Please close the underside of our servo. Take the case's lower face as z = 0, up positive, and x from mid-body.

The case is 36 x 15 mm outside with 0.8 mm corners, and 34 x 13 inside with a round screw boss in each corner. Four 1.6 mm screws at 32.6 x 11.6 mm come from below and clamp the whole body. Their heads are 3 mm across and 1.3 high.

Above the cover lie the motor (12 mm across, x = 8.375, down to z = -0.4, solder tags to -1.0) and a circuit board with its underside at z = 2.1. A foam pad, 4.8 mm thick when free, goes between cover and board, and wants squeezing to about 3.4 mm.

At the -x end the lead's grommet is 5.2 mm wide and 2.8 mm high, centred at z = -0.1. It needs squeezing to 2.4 mm, of which 1.1 mm lies in the case.

There is free room down to z = -4.8. We build 20,000 a year.

A shallow tray in PA6-GF30, injection moulded and gated in the middle of its base. It is 2.2 mm high with a 0.9 mm floor. The floor lies 1.3 mm below the case, which clears the motor's tags by 0.3 mm and squeezes the foam to 3.4 mm.

Three lips, 0.8 mm thick, rise 1 mm into the case and locate the cover, with 0.1 mm between lip and wall: one along each side of the board's bay, and one at the motor's end. They are chamfered to find their way in.

The screw heads lie in open corners, on 1.2 mm of nylon. They stand 0.3 mm below the base, which the free room allows, and a deeper recess would thin what they clamp. The tray keeps a 0.9 mm wall round each head.

The end wall has a notch for the grommet's lower part, down to the floor.

The part in OpenSCAD (millimetres):

```openscad
// Bottom cover. Its underside is z = 0, so the case's lower face, the brief's z = 0, lies at z = 2.2 here.

$fn = 96;
eps = 0.01;

LENGTH = 36;
WIDTH = 15;
CORNER_R = 0.8;
WALL = 1;
CASE_Z = 2.2;
SEAM = 0.2;  // the broken edges that mark a seam
LEAD_IN = 0.3;
SCREW_INSET = 1.7;
SCREW_HOLE = 1.8;
SCREW_PITCH = [LENGTH - 2 * SCREW_INSET, WIDTH - 2 * SCREW_INSET];
HEAD_Z = 1;
NOTCH_D = 3.2;
NOTCH_OPENING = 2.5;
INNER_R = 0.3;
BASE_R = 0.5;
BASE_T = 0.9;
LIP_T = 0.8;
LIP_H = 1;
LIP_PLAY = 0.1;
LIP_X = [-14, 1];
END_LIP_L = 6;
GROMMET_W = 5.2;
GROMMET_NOTCH_H = 2.4;  // 1.1 in the case and 1.3 in the bottom cover, which squeeze the grommet so that it grips the lead
LEAD_Z = BASE_T + GROMMET_NOTCH_H / 2;

inner_x = LENGTH / 2 - WALL - LIP_PLAY - LIP_T;
inner_y = WIDTH / 2 - WALL - LIP_PLAY - LIP_T;

module at_corners(pitch) {
    for (x = [-1, 1], y = [-1, 1])
        translate([x * pitch[0] / 2, y * pitch[1] / 2])
            children();
}

// Through the end wall, at the seam of case and bottom cover
module grommet_notch() {
    translate([-LENGTH / 2, 0, LEAD_Z])
        cube([3 * WALL, GROMMET_W, GROMMET_NOTCH_H], center = true);
}

// The hollow of the bottom cover, which keeps a wall round each screw head.
module bottom_tray() {
    translate([0, 0, BASE_T])
        linear_extrude(CASE_Z - BASE_T + eps)
            offset(r = INNER_R) offset(delta = -INNER_R)
                difference() {
                    square([LENGTH - 2 * WALL, WIDTH - 2 * WALL], center = true);
                    at_corners(SCREW_PITCH) circle(NOTCH_D / 2 + BASE_T);
                }
}

// Rounded at the base, chamfered at the seam
module body() {
    hull()
        at_corners([LENGTH - 2 * CORNER_R, WIDTH - 2 * CORNER_R])
            rotate_extrude()
                polygon(concat(
                    [[0, 0]],
                    [for (a = [-90:3.75:0])
                        [CORNER_R - BASE_R + BASE_R * cos(a), BASE_R + BASE_R * sin(a)]],
                    [[CORNER_R, CASE_Z - SEAM], [CORNER_R - SEAM, CASE_Z], [0, CASE_Z]]
                ));
}

// Inner face at x = 0, outer face towards +x
module lip(length) {
    rotate([90, 0, 0])
        linear_extrude(length, center = true)
            polygon([
                [0, BASE_T - eps],
                [LIP_T + LIP_PLAY + eps, BASE_T - eps],
                [LIP_T + LIP_PLAY + eps, CASE_Z],
                [LIP_T, CASE_Z],
                [LIP_T, CASE_Z + LIP_H - LEAD_IN],
                [LIP_T - LEAD_IN, CASE_Z + LIP_H],
                [0, CASE_Z + LIP_H]
            ]);
}

difference() {
    union() {
        difference() {
            body();
            bottom_tray();
            grommet_notch();
        }
        // Lips that enter the middle case
        for (side = [-1, 1])
            translate([(LIP_X[0] + LIP_X[1]) / 2, side * inner_y, 0])
                rotate([0, 0, side * 90])
                    lip(LIP_X[1] - LIP_X[0]);
        translate([inner_x, 0, 0]) lip(END_LIP_L);
    }
    // The screw heads lie in open corners
    translate([0, 0, -eps])
        linear_extrude(HEAD_Z + eps) {
            at_corners(SCREW_PITCH) circle(NOTCH_D / 2);
            at_corners([LENGTH, WIDTH]) square(2 * NOTCH_OPENING, center = true);
        }
    at_corners(SCREW_PITCH)
        translate([0, 0, -eps])
            cylinder(r = SCREW_HOLE / 2, h = CASE_Z + 2 * eps);
}
```
